Design the upright that carries the arm pad of a weight bench. It slides in the bench's hollow front post and lifts out. The datum is the front post's top rim.

1. The guide at the rim has a 40.8 mm square bore. The front post's bore is 47 mm.
2. The pad's steel mounting plate slopes down toward the front at 44 degrees. Its centre must adjust from about 45 to 205 mm above the rim, in steps of 40 mm. The plate has a 9 mm vent hole at its centre, over the post's bore.
3. A 10 mm pin locks it from the rear, 50 mm below the rim. The pin's hollow screw, 16 mm across, also presses on the rear face, and both rub there in use.
4. The user's arms press on the plate squarely with 450 N.
5. A plastic guide will be snapped into the lower end.
6. The yearly number is 20,000.

Sliding, locking and rubbing all happen on the outside of this part, so the surface matters as much as the strength.

The 40.8 mm guide calls for 40 mm square tube. With a 1.5 mm wall in mild steel it is strong enough: at the top setting the level part of the load, 313 N, acts 204 mm above the rim. That is 64 N m, or about 25 MPa at a hole.

Five 11 mm holes in the rear wall, 80 to 240 mm from the foot and 40 mm apart, give the five heights. At the highest, 130 mm of tube is still below the rim.

The top is mitred at 44 degrees for the plate, 333.5 mm up on the centreline. Two 8 mm side holes, 10 mm above the foot, take the guide's catches. The post is zinc plated after welding, since paint would be scraped off by the pin and screw.

CAD program (CadQuery, mm):

```python
"""Curl post. z = 0 is its foot, 130 to 290 mm below the front post's rim; +X is the front."""

import cadquery as cq

tube_r = 3  # least corner radius of welded box tube
square_40 = (40, 40, 1.5)
frame_hole = 11
pip_d = 8
pip_in = 10
curl_len = 333.5
curl_slope = 44
curl_holes = range(80, 241, 40)


def corner_r(wall):
    return max(tube_r, 1.5 * wall)


def tube(size, length):
    """A length of box tube along Z."""
    w, h, wall = size
    r = corner_r(wall)
    outer = cq.Workplane("XY").rect(w, h).extrude(length).edges("|Z").fillet(r)
    bore = (
        cq.Workplane("XY")
        .rect(w - 2 * wall, h - 2 * wall)
        .extrude(length)
        .edges("|Z")
        .fillet(r - wall)
    )
    return outer.cut(bore)


slope_cut = (
    cq.Workplane("XY", origin=(0, 0, curl_len))
    .transformed(rotate=(0, curl_slope, 0))
    .rect(120, 120)
    .extrude(100)
)
frame_holes = (
    cq.Workplane("ZY")
    .pushPoints([(z, 0) for z in curl_holes])
    .circle(frame_hole / 2)
    .extrude(100)
)
pip_hole = cq.Workplane("XZ").center(0, pip_in).circle(pip_d / 2).extrude(100, both=True)

result = tube(square_40, curl_len + 30).cut(slope_cut).cut(frame_holes).cut(pip_hole)
```
